The transformer needs one label for its ratings and connection diagram, readable from the front once the unit is on its panel.

The only free surface facing the front is the top of the steel core. It is 76.2 mm long, with 0.3 mm radii on its two end edges, and plastic mouldings leave a band 34.8 mm wide between them. The end faces below those edges are free too. Across each runs a weld in a hollow 4 mm wide, centred 12.7 mm below the top.

The core is varnished and gets warm, and there is oil mist in the cabinet. The label must not lift at its ends. 40,000 a year.

Polyester film stands up to oil and warmth. At 0.1 mm it follows a 0.3 mm edge radius, and a steel-rule die cuts it cheaply with its adhesive on.

A label that stopped on the top face would have its ends where hands and wires brush past. This one runs the full 76.2 mm and folds 8 mm down both end faces, where it ends on flat metal 2.7 mm above the weld's hollow. A fold of 15.3 mm would span the hollow and end 0.6 mm beyond it. That last strip is too narrow for a label laid by hand: if it lies more than 0.6 mm off centre along its length, one end hangs loose over the hollow and can lift. A fold of 9.5 mm would stop above the hollow, but with only 1.2 mm to spare. With 8 mm the label can lie up to 2.7 mm off centre, and the shorter fold then still has 5.3 mm on the metal. The hold of the ends still has to be tested on warm, oily cores.

It is 25.4 mm wide, which leaves 4.7 mm to the mouldings on each side, enough to lay it by hand. The four end corners are rounded to 0.6 mm, so there is no sharp tip to start peeling.

The part in build123d (millimetres):

```python
"""Rating label."""

from build123d import *

CORE_W = 76.2
CORE_R = 0.3
FILM = 0.1
LABEL_W = 25.4
LABEL_DROP = 8  # ends on flat metal, 2.7 above the weld's hollow
LABEL_R = 0.6


def strip(path, thickness, radius):
    """The section of a bent strip whose middle runs along the path."""
    with BuildSketch() as section:
        with BuildLine():
            FilletPolyline(*path, radius=radius + thickness / 2)
        trace(line_width=thickness)
    return section.sketch


def both_ways(path):
    """A path that starts on the middle line, with its mirror image."""
    return [(-u, v) for u, v in path[:0:-1]] + path[1:]


def label_path():
    """The middle of the label's film in y and z, from the top of the core down one face."""
    return [(0, FILM / 2), ((CORE_W + FILM) / 2, FILM / 2), ((CORE_W + FILM) / 2, -LABEL_DROP)]


with BuildPart() as label:
    with BuildSketch(Plane.YZ):
        add(strip(both_ways(label_path()), FILM, CORE_R))
    extrude(amount=LABEL_W / 2, both=True)
    fillet(label.edges().filter_by(Axis.Y).group_by(Axis.Z)[0], LABEL_R)

result = label.part
```
